Fan pressure bulges the back of our air-shower cabinets, and each half of the back needs one stiffener. There are two halves to a cabinet and four cabinets, so 1,600 a year.

Heights count from the underside of the cabin's base. The back is 1.2 mm steel sheet, and each half is 500 mm wide between a stiff seam and a corner. Decks hold it at 555 and 1,630 mm up. The lower deck has a flange on the sheet up to 575, so the free height is 575 to 1,630.

The pressure is 750 Pa at most, pushing the sheet outward. The stiffener stands on the pressure side, where air rises to the filter through a space 67.6 mm deep; leave most of that open. The air is at 10 to 35 C and has passed only a coarse filter.

Standing upright in the middle of its half, a top-hat section supports the sheet along two brims. It is DC01, laser cut, folded, and powder coated after welding.

With the brims 70 mm across overall, the free strips of sheet shrink from 500 to 215 mm. Bending goes with the square of that width, so the stress falls from 98 to 18 MPa.

The rib itself carries half of each free strip and the 70 mm across its brims, 285 mm in all, or 0.214 N/mm. Over 1,075 mm between decks that is 0.214 x 1,075² / 8 = 30,900 N·mm. A hat 20 mm high in 1 mm sheet has a section modulus of about 665 mm³, which gives 46 MPa even without help from the back.

A height of 20 mm leaves 47.6 mm for the air in front of the rib. At 1,020 mm long it goes between the lower flange and the upper deck with 35 mm to spare in all, so it needs no fitting.

The part in build123d (millimetres):

```python
"""Rib. Stiffens half of a cabinet's back against the fan's pressure.

It stands along z, with the origin at the middle of its length, 1,115 mm above the underside of the base.
The brims lie on the back sheet at y = 0, and the crown points to +y, into the cabinet.
"""

from build123d import *

THIN = 1  # thickness of the sheet
HAT_W, HAT_BRIM = 40, 15  # between the webs, and from a web's inner face to the brim's edge
RIB_H, RIB_L = 20, 1020


def folded(points, t):
    """A folded sheet seen end on. The points run along one face with the metal on their left; a third number is an inside radius other than t."""
    face = [Vector(point[0], point[1]) for point in points]
    ways = [(b - a).normalized() for a, b in zip(face, face[1:])]
    lefts = [Vector(-way.Y, way.X) for way in ways]
    mitres = [lefts[0], *((a + b) / (1 + a.dot(b)) for a, b in zip(lefts, lefts[1:])), lefts[-1]]
    other = [point + mitre * t for point, mitre in zip(face, mitres)]
    radii = [point[2] if len(point) > 2 else t for point in points[1:-1]]
    turns_left = [a.cross(b).Z > 0 for a, b in zip(ways, ways[1:])]
    with BuildSketch(mode=Mode.PRIVATE) as sketch:
        with BuildLine():
            FilletPolyline(*face, radius=[r + t if left else r for r, left in zip(radii, turns_left)])
            FilletPolyline(*other, radius=[r if left else r + t for r, left in zip(radii, turns_left)])
            Line(face[0], other[0])
            Line(face[-1], other[-1])
        make_face()
    return sketch.sketch


def hat(width, height, brim, t):
    """A top hat with its brims on the x axis."""
    half, top = width / 2, height - t
    return folded([(-half - brim, 0), (-half, 0), (-half, top), (half, top), (half, 0), (half + brim, 0)], t)


def layer(sketch, low, high, mode=Mode.ADD):
    """Extrudes a sketch from one height to another."""
    extrude(Plane.XY.offset(low) * sketch, high - low, dir=(0, 0, 1), mode=mode)


with BuildPart() as rib:
    layer(hat(HAT_W, RIB_H, HAT_BRIM, THIN), -RIB_L / 2, RIB_L / 2)

result = rib.part
```
